Warm air from a vacuum robot's 42 W fan has to reach the grille in the outer shell rather than blow round inside the body. Design the duct between them; 300,000 a year.

Datum: the fan nozzle's axis, at the nozzle's end face.
- Nozzle: 22 wide × 17 high outside, corners of 2, bore 19 × 14. On its left side, as the air goes, only 5.5 mm of it is free to grip before the fan's casing begins.
- Shell: upright wall with an inside radius of 172.3 at the axis's height, leaning in by 0.6° toward the top. The axis meets it 39 mm from the nozzle, 44° off square, so one side of the duct, the left as the air goes, is much longer than the other.
- Rear panel, which continues that wall on the short side: a round-ended backing, 19.4 high, stands 1.2 in from the wall. Its end lies 13 to the short side of the axis, 11 above it and 23 from the nozzle.
- Grille: slots 2.4 high at a pitch of 5, from 16.5 below the axis to 18.5 above it, in two columns about 15 wide and 3 apart, as seen from the robot's rear, 70° to the right of the air's way. Seen so, they reach from 11.5 on the short side of where the axis meets the wall to 22 on the long side.

The shell is lowered over fan and duct later and must not snag. The air carries a little fine dust. There is no load but the fan's vibration.

The duct is a short rectangular funnel in ABS, which is rigid enough for a part that carries only itself.

It goes 5.5 mm over the nozzle. A plain opening, 0.08 under the nozzle's size and widening inward, would be tight over the first 3.8 mm only. That friction would not hold every duct: two mouldings of this size scatter by about 0.1 each, so some would sit loose and shake. So the opening starts at 22.3 × 17.3, which clears every nozzle, and each of its four sides has two ribs 0.3 high, bevelled at the mouth. They crush on the nozzle by 0.05 to 0.25. Between them a gap of 0.15 is left, some 10 mm² in all, and a bead of sealant round the nozzle closes it.

Beyond the nozzle each side flares by 2.6°. Near the shell the passage is about 25.9 × 20.9, twice the area of the nozzle's bore, so the air slows to about half its speed before the slots. The same flare lets one core draw out of the wide end, with the gate on the narrow end. The ribs' bevels face the other way, so the mould's other half forms them. Walls are about 1.45.

The wide end is cut to the shell's own curve, 0.5 mm inside it. That gap lets the shell come down freely past all but one corner, which is cut back further, and the slanted cut spreads the outlet along the grille.

With 0.5 alone, the upper corner on the short side would just meet the backing on the rear panel, with no clearance. So the top 8 mm of that side is cut back 1.2 mm further, to 1.7 inside the wall, which leaves 0.5 to the backing.

It faces about four of the eight rows, over all of one column and half of the other. That is some 225 mm² of open slot against 265 in the nozzle's bore, so the air speeds up again as it leaves. Left open, the gap round the rim would be another 50 mm² or so: about a fifth of the air would leak through it into the body and leave by the other slots, and some of its dust could settle on the way. That would miss the brief, so a strip of soft, skinned foam, 2 thick and 6 wide, is stuck round the outside of the wide end. Measured along the air's way, it stands 1.5 past the rim, except on the short side: there the duct meets the wall so aslant that the strip's own thickness reaches across, and it ends 1 short of the rim. Wall and backing press it in by about 0.5. The leaning wall closes on it gently as the shell comes down.

The model below is the moulding alone, without foam and sealant.

The part in CadQuery (millimetres):

```python
"""Exhaust duct. A funnel from the fan's nozzle to the grille, about the nozzle's axis.

The origin lies 36.5 behind the nozzle's end face; z runs with the air, and y is up."""

from math import cos, radians, sin, tan
import cadquery as cq

DRAFT = 0.7
BODY_R, SKIN, LEAN = 175, 2.4, 0.6
RIM_Z = 20.5
FAN = (-8, 118)
FAN_Z = 38.5
FAN_OUT = 160


def polar(radius, angle, about=(0, 0)):
    """A point at an angle from +x."""
    return about[0] + radius * cos(radians(angle)), about[1] + radius * sin(radians(angle))


def prism(length, width, radius, z0, z1, draft=DRAFT):
    """A rounded rectangle at z0, extruded to z1; it narrows by the draft on the way (widens, if that is negative)."""
    tile = cq.Sketch().rect(length, width).vertices().fillet(radius)
    return cq.Workplane("XY", origin=(0, 0, z0)).placeSketch(tile).extrude(z1 - z0, taper=draft)


def facing(angle, at=(0, 0, 0)):
    """A plane whose normal points outward at that bearing, with its y up."""
    return cq.Plane(origin=at, xDir=(*polar(1, angle + 90), 0), normal=(*polar(1, angle), 0))


def barrel(depth):
    """The body's leaning side, so far inside its outer face."""
    lean = tan(radians(LEAN))
    return cq.Solid.makeCone(
        BODY_R - depth + lean * (RIM_Z + 10),
        BODY_R - depth - lean * (110 - RIM_Z),
        120,
        cq.Vector(0, 0, -10),
        cq.Vector(0, 0, 1),
    )


FAN_NOZZLE = facing(FAN_OUT, (*polar(12, FAN_OUT - 90, FAN), FAN_Z + 10.5))

part = (
    prism(25.2, 20.2, 3.6, 31, 37, -0.6)
    .union(prism(25.32, 20.32, 3.66, 37, 115, -2.6))
    .cut(prism(22.3, 17.3, 2, 31, 37, -0.6))
    .cut(prism(22.43, 17.43, 2.06, 37, 115, -2.6))
)

ribs = cq.Workplane("XY", origin=(0, 0, 32)).pushPoints(
    [(x, side * 8.85) for x in (-6, 6) for side in (-1, 1)] + [(side * 11.35, y) for y in (-4, 4) for side in (-1, 1)]
)
part = part.union(ribs.rect(1, 1).extrude(4.5, taper=0.2, combine=False))  # they stand 0.3 out of the wall and crush on the nozzle
part = part.union(ribs.rect(1, 1).extrude(-1, taper=20, combine=False))  # their bevels at the mouth

# a foam strip round this end closes the gap to the wall
part = part.intersect(cq.Workplane(obj=FAN_NOZZLE.toLocalCoords(barrel(SKIN + 0.5))))

# clears the backing on the rear panel
clearance = (
    cq.Workplane("XY", origin=(-13.75, 8.5, 70))
    .rect(4.5, 11)
    .extrude(-20, taper=DRAFT)
    .cut(cq.Workplane(obj=FAN_NOZZLE.toLocalCoords(barrel(SKIN + 1.7))))
)
part = part.cut(clearance)

result = part
```
